- The bracket links two powered joints of a spray head: an upright swivel below and a level tilt joint above it.
- Datum: the swivel's output face and axis. That face is 38 across with a 20 spigot 3 high and six M3 screws on a 28 circle, driven from above.
- The tilt axis is 78 above the datum and crosses the swivel axis. The tilt joint's flange, 92 across, seats 56.35 to one side, facing the swivel axis. Its 72 body passes outward, and four M4 × 14 screws on an 82 circle come through the 8 thick flange.
- Load: about 3.5 kg of joint and gun, and 20 N at a nozzle 150 ahead.
- Reversing motion, outdoors, in paint mist.
- 30 a year.

Two faces at a right angle suit one bent plate. At 30 a year it needs no tool, and one piece has no joint to work loose.

I use 6.35 plate of 5052-H32, which takes an inside bend radius of 10. The load is light: even 5 N m across the 23.7 of width left beside the joint's opening gives 5,000/159 = 31 MPa. The thickness is there for stiffness and for the M4 threads, which use the 6 of screw left beyond the flange.

The foot has a 20 hole for the spigot and six clearance holes. The upright's inner face stands at 56.35. It has a 72.3 opening for the joint's body, and its top is rounded to 48 about the tilt axis, just outside the flange.

The big opening, which locates the tilt joint, is laser cut in the flat. The other holes are made after bending: the M4 holes are set out from the opening, the foot's holes from the opening's centre line and the upright's inner face. So the two axes still cross, but the bend's error stays in the tilt axis's height and squareness.

The part in OpenSCAD (millimetres):

```openscad
// Tilt bracket.

$fn = 192;

PLATE_6 = 6.35;
CLEAR_3 = 3.4;  // clearance hole
TILT_ABOVE = 72;
JOINT_D = 72;
JOINT_FLANGE = 92;
JOINT_FLANGE_T = 8;
JOINT_PCD = 82;
JOINT_TOP = 54;
RING_W = 12;
RING_BORE = 20;
RING_INNER_PCD = 28;
BOSS_T = 5;
JOINT_SEAT = JOINT_TOP - JOINT_FLANGE_T;
JOINT_FACE = JOINT_TOP + RING_W + BOSS_T;
CLAMP_H = 25;
TILT_LEG = CLAMP_H + PLATE_6 + JOINT_FACE - JOINT_SEAT;

half = JOINT_FLANGE / 2 + 2;
axis = PLATE_6 + TILT_ABOVE;
foot = 26;    // from the ring's centre to the free edge
bend_r = 10;  // inside the bend
eps = 0.1;

function polar(radius, angle) = radius * [cos(angle), sin(angle)];

function ring(pcd, count, start = 0) =
    [for (k = [0 : count - 1]) polar(pcd / 2, start + 360 * k / count)];

function arc(centre, radius, from, to, steps = $fn / 4) =
    [for (k = [0 : steps]) centre + polar(radius, from + (to - from) * k / steps)];

// The section of the bent sheet, x along the foot and y up the leg.
module folded() {
    centre = [TILT_LEG - bend_r, PLATE_6 + bend_r];
    polygon(concat(
        [[-foot, 0]],
        arc(centre, bend_r + PLATE_6, -90, 0),
        [[TILT_LEG + PLATE_6, axis + half], [TILT_LEG, axis + half]],
        arc(centre, bend_r, 0, -90),
        [[-foot, PLATE_6]]
    ));
}

// The bracket seen along the joint's axis, which is the origin.
module outline() {
    circle(half);
    translate([-half, -axis - 1])
        square([2 * half, axis + 1]);
}

// Holes at points, right through a sheet that lies on the XY plane.
module holes(diameter, points) {
    for (p = points)
        translate([p[0], p[1], -eps])
            cylinder(d = diameter, h = PLATE_6 + 2 * eps);
}

// The leg's inner face, with z out through the sheet.
module leg() {
    translate([TILT_LEG, 0, axis])
        rotate([90, 0, 90])
            children();
}

difference() {
    intersection() {
        rotate([90, 0, 0])
            linear_extrude(2 * half + 2, center = true)
                folded();
        leg()  // round top
            translate([0, 0, -TILT_LEG - foot - 1])
                linear_extrude(foot + TILT_LEG + PLATE_6 + 2)
                    outline();
    }
    holes(RING_BORE + 0.02, [[0, 0]]);
    holes(CLEAR_3, ring(RING_INNER_PCD, 6, 30));
    leg() {
        holes(JOINT_D + 0.3, [[0, 0]]);
        holes(4, ring(JOINT_PCD, 4, 45));
    }
}
```
